One screw must lock an 8 mm motor shaft into a gearbox's input shaft, and release it again. Design the ring that it tightens. Datum: the ring's centre, z along the shaft; mm.
- Sleeve: 19.00 outside, split into four fingers, full size from z -6 to 1. From z 4.7 a 45° cone widens it to 20. Inside are a slit bush and the motor shaft.
- Chamber: 43 bore up to z 5, then a fixed M39 x 1 inside thread. A fixed ring lies above z 6, the motor's seat below z -8.
- Key hole: 8.5 diameter, from -y, centred at x -14, z 0. The screw is M4 x 12 and gets 4 N·m.
- A 2 x 12 spring pin, pressed into this ring along -y at x 0, must reach through the sleeve.

The drive needs 2.5 N·m; hold at least twice that on a dry shaft. It turns at 1,500 rpm. 1,200 a year.

Grip comes from screw force and leverage. At 4 N·m an M4 screw pulls about 4/(0.2 × 0.004) = 5 kN. It must be of class 12.9, as an 8.8 one takes only about 3 N·m. It sits 14 mm from the axis and the hinge 14.6 mm on the other side, so each half presses with 5 × 28.6/14.6 = 9.8 kN. On the 8 mm shaft that holds 2 × 0.12 × 9.8 × 4 = 9 N·m.

This needs strong steel in a small ring: 42CrMo4 bar, supplied at about 30 HRC, turned, slit and blackened. The ring is 36 mm across, 3.5 mm clear of the chamber, and 10 mm wide. The bore is 19.02 mm, and its 0.3 mm chamfer stops on the sleeve's cone.

The 1.5 mm slit passes through the bore into the far wall and ends in a 2.5 mm hole. That leaves a 3.75 mm hinge, which bends before the halves do. A flat outside it lightens that side.

The screw's head sits in a 7.5 mm counterbore facing the key hole. A 2 mm hole through the wall holds the spring pin tight.

CAD program (FreeCAD, mm):

```python
"""Clamp ring. Origin: its centre; the slit lies at -x."""

import math
import FreeCAD as App
import Part
from FreeCAD import Vector

EDGE = 0.3  # edge break
CLEARANCE = {2.5: 2.9, 3: 3.4, 4: 4.5}
CLAMP_X = 14
SLEEVE_D = 19
CLAMP_D, CLAMP_W, CLAMP_SLIT, CLAMP_PLAY = 36, 10, 1.5, 0.02
CLAMP_FLAT, CLAMP_HINGE_X, CLAMP_HINGE_D = 16.5, 11.5, 2.5  # the flat lightens the side opposite the slit
CLAMP_SCREW_M = 4
CLAMP_SEAT = 5
CLAMP_HEAD_D = 7.5
CLAMP_PIN_D = 2

Y = Vector(0, 1, 0)

base = Vector(0, 0, -CLAMP_W / 2)
clamp = Part.makeCylinder(CLAMP_D / 2, CLAMP_W, base)
clamp = clamp.cut(Part.makeCylinder((SLEEVE_D + CLAMP_PLAY) / 2, CLAMP_W, base))
clamp = clamp.makeChamfer(EDGE, [e for e in clamp.Edges if isinstance(e.Curve, Part.Circle)])
clamp = clamp.cut(Part.makeBox(CLAMP_D, 2 * CLAMP_D, 2 * CLAMP_W, Vector(CLAMP_FLAT, -CLAMP_D, -CLAMP_W)))

# the slit, ending in the round hinge
half = CLAMP_SLIT / 2
neck_x = CLAMP_HINGE_X - math.sqrt((CLAMP_HINGE_D / 2) ** 2 - half ** 2)
end_x = CLAMP_HINGE_X - CLAMP_D
hinge = Part.Arc(
    Vector(neck_x, -half, -CLAMP_W),
    Vector(CLAMP_HINGE_X + CLAMP_HINGE_D / 2, 0, -CLAMP_W),
    Vector(neck_x, half, -CLAMP_W),
).toShape()
sides = Part.makePolygon([
    Vector(neck_x, half, -CLAMP_W),
    Vector(end_x, half, -CLAMP_W),
    Vector(end_x, -half, -CLAMP_W),
    Vector(neck_x, -half, -CLAMP_W),
])
slit = Part.Face(Part.Wire([hinge] + sides.Edges)).extrude(Vector(0, 0, 2 * CLAMP_W))
clamp = clamp.cut(slit)

# the screw's hole: head, clearance, thread
reach = CLAMP_D / 2
mouth = Vector(-CLAMP_X, -reach, 0)
for d, depth in (
    (CLAMP_HEAD_D, reach - CLAMP_SEAT),
    (CLEARANCE[CLAMP_SCREW_M], reach),
    (CLAMP_SCREW_M, 2 * reach),
):
    clamp = clamp.cut(Part.makeCylinder(d / 2, depth, mouth, Y))

# the pin's hole with its chamfered mouth, both begun outside the ring
start = Vector(0, -reach - EDGE, 0)
clamp = clamp.cut(Part.makeCylinder(CLAMP_PIN_D / 2, reach + EDGE, start, Y))
clamp = clamp.cut(Part.makeCone(CLAMP_PIN_D / 2 + 2 * EDGE, CLAMP_PIN_D / 2, 2 * EDGE, start, Y))

result = clamp.removeSplitter()
Part.show(result)
```
